The folding side frames of a ball-catching net turn on M5 bolts beside a plastic hopper. At the inner end each bolt is held by a steel strip on the hopper's wall. Design the support for its outer end, so that the bolt isn't left cantilevered.

Take the bolt's axis as the origin, x toward the frame's free end and z up. Three plastic bosses, 7.1 mm across at their ends and piloted for 3.5 mm tapping screws, end flush in your part's plane at (-46, 0), (-46, -20) and (0, -20). The frame's tube turns just inside that plane, behind a 1 mm nylon washer. A bracket on the frame passes through the plane. As the frame folds, it swings up by 100 degrees round the bolt, never nearer than 31.5 mm to its axis. So stay below x = 31, and clear of that sweep.

The bolt pushes up with about 35 N at this end. Four positions on each robot, two of them mirrored: 24,000 places a year to fill. Indoor use.

Bosses and bolt end in one plane, so a flat plate will do. Being flat, it can be turned over, and one blank serves all four positions, mirrored or not. At 24,000 a year that means one die instead of two.

The plate is 2 mm steel. The pivot hole is 5.3 mm, close on the M5 bolt, because the frame's position depends on it. The three screw holes are 4.0 mm for 3.5 mm screws, so that small errors between the moulded bosses don't pull the pivot aside. The bearing pressure at the pivot is only 35 N / (5 x 2 mm) = 3.5 MPa.

The outline runs from x = -57 to 30, 1 mm short of the limit, and from z = -39 to 7, with its lower edge slanting up toward the free end. All corners are rounded by 3 mm. The upper one at the free end so reaches 30.3 mm from the bolt's axis, and clears the bracket's sweep by 1.2 mm. Piercing and blanking happen in one stroke, followed by tumbling and powder coating.

The part in CadQuery (millimetres):

```python
"""Cheek plate, drawn flat: y here is the brief's z."""

import cadquery as cq

BIG_CLEAR = 3.8
CORNER_R = 3  # of stamped pieces
M5_CLOSE = 5.3
CHEEK_T = 2
CHEEK_OUTLINE = [(-57, 7), (-57, -39), (-15, -39), (30, -27), (30, 7)]
CHEEK_SCREWS = [(-46, 0), (-46, -20), (0, -20)]
CHEEK_HOLES = [(0, 0, M5_CLOSE), *[(x, z, BIG_CLEAR + 0.2) for x, z in CHEEK_SCREWS]]
outline = CHEEK_OUTLINE
holes = CHEEK_HOLES
thickness = CHEEK_T
radius = CORNER_R

flat = (
    cq.Workplane("XY")
    .polyline(outline)
    .close()
    .extrude(thickness)
    .edges("|Z")
    .fillet(radius)
)
for x, y, d in holes:
    flat = flat.faces(">Z").workplane(origin=(x, y, 0)).hole(d)

result = flat
```
